- The lower part of a force-feedback handle: the operator's fingers close round its front, and a motor hangs in its rear.
- Datum: the handle's turning axis and the underside of its metal frame; x is forward.
- Frame: its underside runs from x = −16 to 22 and is 28.6 mm wide, with M3 threads at x = 16 and −12, y = ±10.
- Motor: 26 mm across, axis at x = −30.3, with its encoder ending 43 mm down. A cable comes down the turning axis and bends back to it.
- Upper shells end 2 mm below the datum. The rear one is 33 mm wide and round behind the motor; the front one meets it at x = 0 at the same width and merges into a grip that runs from x = 5.5 to 52 and is 36 mm wide with 14 mm corners. Their walls are 2 mm.
- The hand pushes with up to 100 N, in any direction, at x = 29 and 14 mm down.
- It is touched all day, so it wants no sharp edges or screw heads under the fingers. 60 a year.

Two forms merge here: a grip 46.5 × 36 mm at the top, whose rear face slopes forward as it goes down, and a straight housing round the motor. Both continue the upper shells and reach about 75 mm down, enough for the fingers. The lower edges are rounded at 3 mm.

One hollow nylon print with 2 mm walls does this without a mould, and it is painted for the hand.

The push goes into the frame through four 9 mm wide pillars that grow from the side walls. A downward push is the worst: at x = 29 it loads the front pair with 100 × 41/28 = 146 N, or 73 N a screw, which is little for an M3. The M3 heads sit at the top of long bores from below, on 3 mm of plastic, so the fingers never meet them. A 2 mm web across the grip stiffens it against squeezing.

A thin collar round the top, left open round the motor, enters the upper shells with 0.15 mm of room and seats on the frame, which keeps the joint flush.

The model, in CadQuery:

```python
"""Handle body. The origin is on the turning axis, 4 mm below the frame's underside; z points up."""

import math
import cadquery as cq

CLEARANCE = {2: 2.4, 2.5: 2.9, 3: 3.4, 4: 4.5, 5: 5.5, 6: 6.6, 8: 9}  # ISO 273 medium
COUNTERBORE = {2: 4.4, 3: 6.2, 4: 7.6, 5: 9.5, 6: 11}
WALL = 2
ROPE_PLAY = 0.1
WRIST_ROPE = 0.45
WRIST_CAPSTAN = 6.5
YAW_DRUM = 26.5
YAW_CENTRES = YAW_DRUM + WRIST_ROPE + ROPE_PLAY + WRIST_CAPSTAN / 2
HANDLE_W = 33
HANDLE_LOW = -70
THROAT_R = 29.5
GRIP = {-72.5: (15.5, 52, 36), 2: (5.5, 52, 36), 24: (5.5, 52, 36), 58: (4, 46.5, 34)}  # height: rear, front, width
GRIP_R = 14
GRIP_EDGE = 3
CORE_REAR = -16
CORE_LOW = 4
BODY_SCREWS = [(x, y) for x in (16, -12) for y in (-10, 10)]


def level(z):
    return cq.Workplane("XY", origin=(0, 0, z))


def block(x0, x1, y0, y1, z0, z1):
    return cq.Workplane("XY", origin=(x0, y0, z0)).box(x1 - x0, y1 - y0, z1 - z0, centered=False)


def handle_plan(inset, z0, z1):
    half = HANDLE_W / 2 - inset
    return (
        level(z0)
        .moveTo(-YAW_CENTRES, half)
        .threePointArc((-YAW_CENTRES - half, 0), (-YAW_CENTRES, -half))
        .lineTo(THROAT_R + 4, -half)
        .lineTo(THROAT_R + 4, half)
        .close()
        .extrude(z1 - z0)
    )


def grip_section(z, inset):
    rear, front, width = GRIP[z]
    return (
        cq.Sketch()
        .push([((rear + front) / 2, 0)])
        .rect(front - rear - 2 * inset, width - 2 * inset)
        .reset()
        .vertices()
        .fillet(GRIP_R - inset)
        .reset()
    )


bottom, seam = list(GRIP)[:2]


def body(inset):
    """The drafted grip and the straight handle, their lower edges rounded."""
    low, high = bottom + inset, seam - 0.1
    grip = (
        level(low)
        .placeSketch(
            grip_section(bottom, inset),
            grip_section(seam, inset).moved(cq.Location(cq.Vector(0, 0, high - low))),
        )
        .loft(ruled=True)
        .faces("<Z")
        .edges()
        .fillet(GRIP_EDGE - inset)
    )
    handle = handle_plan(inset, HANDLE_LOW + inset, high).faces("<Z").edges().fillet(GRIP_EDGE - inset)
    return grip.union(handle)


def core(inset, z0, z1):
    """The plan of handle and grip at the seam, as a straight prism."""
    return handle_plan(inset, z0, z1).union(level(z0).placeSketch(grip_section(seam, inset)).extrude(z1 - z0))


def ribs(z0, z1):
    """A pillar on the wall round each screw, and a web across the grip."""
    x = BODY_SCREWS[0][0]
    solid = block(x - WALL / 2, x + WALL / 2, -HANDLE_W, HANDLE_W, z0, z1)
    for x, y in BODY_SCREWS:
        y0, y1 = sorted((math.copysign(abs(y) - 4.5, y), 3 * y))
        solid = solid.union(block(x - 4.5, x + 4.5, y0, y1, z0, z1).edges("|Z").fillet(4))
    return solid


# enters the upper shells, and seats on the frame
spigot = (
    core(WALL + 0.15, seam - 1, CORE_LOW)
    .cut(core(2 * WALL, seam - 1, CORE_LOW))
    .intersect(block(CORE_REAR, 60, -30, 30, seam - 1, CORE_LOW))
    .union(ribs(seam - 1, CORE_LOW).intersect(handle_plan(WALL + 0.15, seam - 1, CORE_LOW)))
)

ledge = block(CORE_REAR, 60, -30, 30, seam - 3, seam).cut(core(2 * WALL, seam - 3, seam))
filling = ribs(bottom, seam).union(ledge).intersect(body(WALL))

shell = body(0).cut(body(WALL)).union(filling).union(spigot)
shell = shell.cut(
    level(bottom).pushPoints(BODY_SCREWS).circle(COUNTERBORE[3] / 2).extrude(CORE_LOW - 3 - bottom)
).cut(
    level(bottom).pushPoints(BODY_SCREWS).circle(CLEARANCE[3] / 2).extrude(CORE_LOW - bottom)
)
for way in (-1, 1):  # the seam between the upper shells runs on down the sides
    y0, y1 = sorted((way * (HANDLE_W / 2 - 0.4), way * HANDLE_W))
    shell = shell.cut(block(-0.3, 0.3, y0, y1, HANDLE_LOW + GRIP_EDGE, seam))

result = shell
```
